Backbone of a robotic hand: fingers, thumb and covers hang on it, and it forms the rear pivot of the wrist's yaw axis. Coordinates (x, z) in mm are from that axis; y points to the back of the hand.

- Yaw bush, 6.03 outside: (0, 0), ending at y 12.8.
- Finger bushes, 6.53 outside, for 5 mm pins: (30.6, 83), (10.2, 88), (−10.2, 77.5), (−30.6, 67.5). Fingers bear at y 6.5, clips at 12.8.
- Wrist block at y 9.8: M3 (±9.6, 14.8), 2.5 dowels (±14.4, 14.8).
- Plate sliding in front of y 9.8: M3 (1.5, 46), (1.5, 74). It leaves 5 mm round finger bushes, 3.3 round the next two.
- From y 6.5: 2.5 pin (10.2, 73), M3 (−8, 49).
- Thumb: M2.5 (16.7 and 23.3, at 22 and 53).
- Guide and shells: 2.2 screws (−17, 30.2), (−0.7, 30.2), (20, 16.2); M2.5 (−12, 22), (−19, 58), (20, 68).
- Loads: 4.15 N·m at the wrist, 0.5 N·m per finger.
- 50 yearly.

Everything here depends on hole positions, so one piece of 6061-T6 is milled and its seats are reamed from the front in one setting.

The body is a 3 mm plate from y 9.8 to 12.8. Above the wrist block, its weakest section lies across the screw holes at z 22: about 37 mm of metal, with a section modulus of 55 mm³. The full 4.15 N·m there gives 75 MPa, far below yield.

A plate's thickness is too short a seat for a finger. Bosses of 9.2 mm therefore stand forward to y 6.5 and make each seat 6.3 mm long. The finger's 0.5 N·m then presses its bush with about 15 MPa; on 3 mm it would be 67 MPa, and the finger would rock more. Smaller bosses, 5.6 and 6 mm, carry the 2.5 mm pin and the M3 screw beside the sliding plate. All of them stay inside the room that the sliding plate leaves.

The upper edge steps with the four finger heights. The frame is anodised black.

CAD program (build123d, mm):

```python
"""Palm frame. The hand's backbone: rear half of the yaw fork, and the bosses on which the fingers spread. The middle finger's tail is pinned to it."""

import math
from build123d import *

Y = Vector(0, 1, 0)
Z = Vector(0, 0, 1)
CUT = Mode.SUBTRACT
SIDES = (-1, 1)
LEAD_IN = 0.3
PITCH = {1.6: 0.35, 2: 0.4, 2.5: 0.45, 3: 0.5, 4: 0.7, 6: 1.0}
CLEAR = {2: 2.4, 2.5: 2.9, 3: 3.4, 6: 6.6}
TAPPING_CLEAR = 2.4
IDLER_D = 6.4
CHEEK_IN, CHEEK_OUT, CHEEK_R = 9.8, 12.8, 5
LOCATING_D = 2.5
HEEL_SCREW = (9.6, 14.8)
HEEL_DOWEL = (14.4, 14.8)
BACK_SCREWS = [(-12, 22), (-19, 58), (20, 68)]
THENAR_SCREW = (20, 16.2)
FRAME_BOSS_Y, FRAME_BOSS_D, TAIL_BOSS_D, SHEAVE_BOSS_D = 6.5, 9.2, 5.6, 6
GUIDE_SCREWS = [(-17, 30.2), (-0.7, 30.2)]
CAM_SCREWS = [(1.5, 46), (1.5, 74)]
CAM_POST = (-4.8, 43)
CAM_SHEAVE_Z = 49
KNUCKLE_PITCH = 20.4
FINGERS = {"index": (1.5, 97, 20), "middle": (0.5, 102, 0), "ring": (-0.5, 91.5, -10), "little": (-1.5, 81.5, -20)}  # pitches from the middle, height, spread
SWIVEL_DROP = 14
SWIVEL_SEAT = 6.5
TAIL_LENGTH = 15
HINGE_PIN_D = 2.5
SWIVEL_AT = (20, -3)
SWIVEL_Z = 25
SWIVEL_TOP = 50
SUPPORT_T = 6
SUPPORT_SCREW_X = 3.3


def toward(point, way):
    """A place at point whose z axis runs along way."""
    return Plane(origin=point, z_dir=way).location


def spot(place, *point):
    return (place * Pos(*point)).position


def way_of(place, way):
    return spot(place, *way) - place.position


def polar(radius, angle):
    return radius * math.cos(math.radians(angle)), radius * math.sin(math.radians(angle))


def outline(corners):
    """A sketch from corners (u, v) or (u, v, radius)."""
    with BuildSketch() as sketch:
        with BuildLine():
            Polyline(*[c[:2] for c in corners], close=True)
        make_face()
        for u, v, radius in (c for c in corners if len(c) > 2):
            fillet(sketch.vertices().sort_by_distance((u, v, 0))[0], radius)
    return sketch.sketch


def prism(shape, axis, start, end, mode=Mode.ADD):
    """Extrudes an outline in (y, z), (x, z) or (x, y) along the third axis."""
    plane = {"x": Plane.YZ.offset(start), "y": Plane.XZ.offset(-end), "z": Plane.XY.offset(start)}[axis]
    extrude(plane * (outline(shape) if isinstance(shape, list) else shape), amount=end - start, dir=plane.z_dir, mode=mode)


def boss(d, start, way, length, mode=Mode.ADD):
    with Locations(toward(start, way)):
        Cylinder(d / 2, length, align=(Align.CENTER, Align.CENTER, Align.MIN), mode=mode)


def turned(profile, place=Location(), mode=Mode.ADD):
    """Revolves corners (radius, z) about the z axis of place."""
    revolve(place * (Plane.XZ * outline(profile)), Axis(place.position, way_of(place, Z)), mode=mode)


def hole(at, along, d, depth, **more):
    return dict(at=tuple(at), along=tuple(along), d=d, depth=depth, **more)


def tapped(at, along, size, depth, through=False):
    core = round(size - PITCH[size], 2)
    return hole(at, along, core, depth + 4 * PITCH[size], tap=size, tap_depth=depth + 2 * PITCH[size] * through)


def reamed(at, along, size, depth, **more):
    return hole(at, along, round(size - 0.2, 1), depth + 1, ream=size, **more)


def drill(holes):
    """Cuts holes as drill, tap, reamer and countersink leave them."""
    for h in holes:
        r, size, depth = h["d"] / 2, h.get("tap", h.get("ream", h["d"])) / 2, h["depth"]
        wide = h.get("tap_depth", depth - 0.5)
        mouth = [(h["countersink"] / 2, 0), (size, h["countersink"] / 2 - size)] if "countersink" in h else [(size, 0)]
        step = [(size, wide), (r, wide)] if size > r else []
        turned([(0, 0), *mouth, *step, (r, depth), (0, depth + (0 if h.get("flat") else 0.6 * r))], toward(h["at"], h["along"]), CUT)


WRIST_SEAT = 6


def lobe(corners, radius):
    """An outline with a round end about the origin."""
    with BuildSketch() as sketch:
        add(outline(corners))
        Circle(radius)
    return sketch.sketch


SEAT_MOUTH = WRIST_SEAT + 2 * LEAD_IN
KNUCKLES = {name: (k * KNUCKLE_PITCH, z) for name, (k, z, _) in FINGERS.items()}
SWIVELS = {name: (x, z - SWIVEL_DROP) for name, (x, z) in KNUCKLES.items()}
CAM_SHEAVE = (CAM_POST[0] - IDLER_D / 2, CAM_SHEAVE_Z)
FIXED_TAIL = (SWIVELS["middle"][0], SWIVELS["middle"][1] - TAIL_LENGTH)
SUPPORT_ZS = (SWIVEL_Z - SUPPORT_T / 2, SWIVEL_TOP + SUPPORT_T / 2)
SUPPORT_SCREWS = [(SWIVEL_AT[0] + s * SUPPORT_SCREW_X, z) for z in SUPPORT_ZS for s in SIDES]
FRAME_OUTLINE = [polar(CHEEK_R, -38), (14, 9, 6), (26.5, 17, 4), (26.5, 74, 4), (35.4, 80.5, 4.8), (35.4, 89.8, 4.8), (15, 89.8, 2.5), (15, 94.8, 2.4), (5.4, 94.8, 4.8), (5.4, 84.3, 2.5), (-15, 84.3, 4.8),
                 (-15, 74.3, 2.5), (-35.4, 74.3, 4.8), (-35.4, 65, 4.8), (-24, 56, 6), (-21, 29, 6), (-18.5, 24, 4), (-18.5, 12, 4), (-14, 9, 6), polar(CHEEK_R, 218)]
FRAME_DEPTH = CHEEK_OUT - FRAME_BOSS_Y
FRAME_FRONT_HOLES = [reamed((0, CHEEK_IN, 0), Y, WRIST_SEAT, CHEEK_OUT - CHEEK_IN, countersink=SEAT_MOUTH),
                     reamed((FIXED_TAIL[0], FRAME_BOSS_Y, FIXED_TAIL[1]), Y, HINGE_PIN_D + 0.03, FRAME_DEPTH, countersink=3),
                     tapped((CAM_SHEAVE[0], FRAME_BOSS_Y, CAM_SHEAVE[1]), Y, 3, FRAME_DEPTH, through=True),
                     *[reamed((s * HEEL_DOWEL[0], CHEEK_IN, HEEL_DOWEL[1]), Y, LOCATING_D + 0.03, 3, countersink=3) for s in SIDES],
                     *[reamed((x, FRAME_BOSS_Y, z), Y, SWIVEL_SEAT, FRAME_DEPTH, countersink=SWIVEL_SEAT + 2 * LEAD_IN) for x, z in SWIVELS.values()],
                     *[tapped((x, CHEEK_IN, z), Y, 3, 3, through=True) for x, z in CAM_SCREWS],
                     *[tapped((x, CHEEK_IN, z), Y, 2.5, 3, through=True) for x, z in BACK_SCREWS],
                     *[hole((s * HEEL_SCREW[0], CHEEK_IN, HEEL_SCREW[1]), Y, CLEAR[3], 3.5) for s in SIDES],
                     *[hole((x, CHEEK_IN, z), Y, CLEAR[2.5], 3.5) for x, z in SUPPORT_SCREWS],
                     *[hole((x, CHEEK_IN, z), Y, TAPPING_CLEAR, 3.5) for x, z in (*GUIDE_SCREWS, THENAR_SCREW)]]
FRAME_BOSSES = [*[(p, FRAME_BOSS_D) for p in SWIVELS.values()], (FIXED_TAIL, TAIL_BOSS_D), (CAM_SHEAVE, SHEAVE_BOSS_D)]

with BuildPart() as frame:
    prism(lobe(FRAME_OUTLINE, CHEEK_R), "y", CHEEK_IN, CHEEK_OUT)
    for (x, z), d in FRAME_BOSSES:
        boss(d, (x, FRAME_BOSS_Y, z), Y, CHEEK_IN - FRAME_BOSS_Y)
    drill(FRAME_FRONT_HOLES)

result = frame.part
```
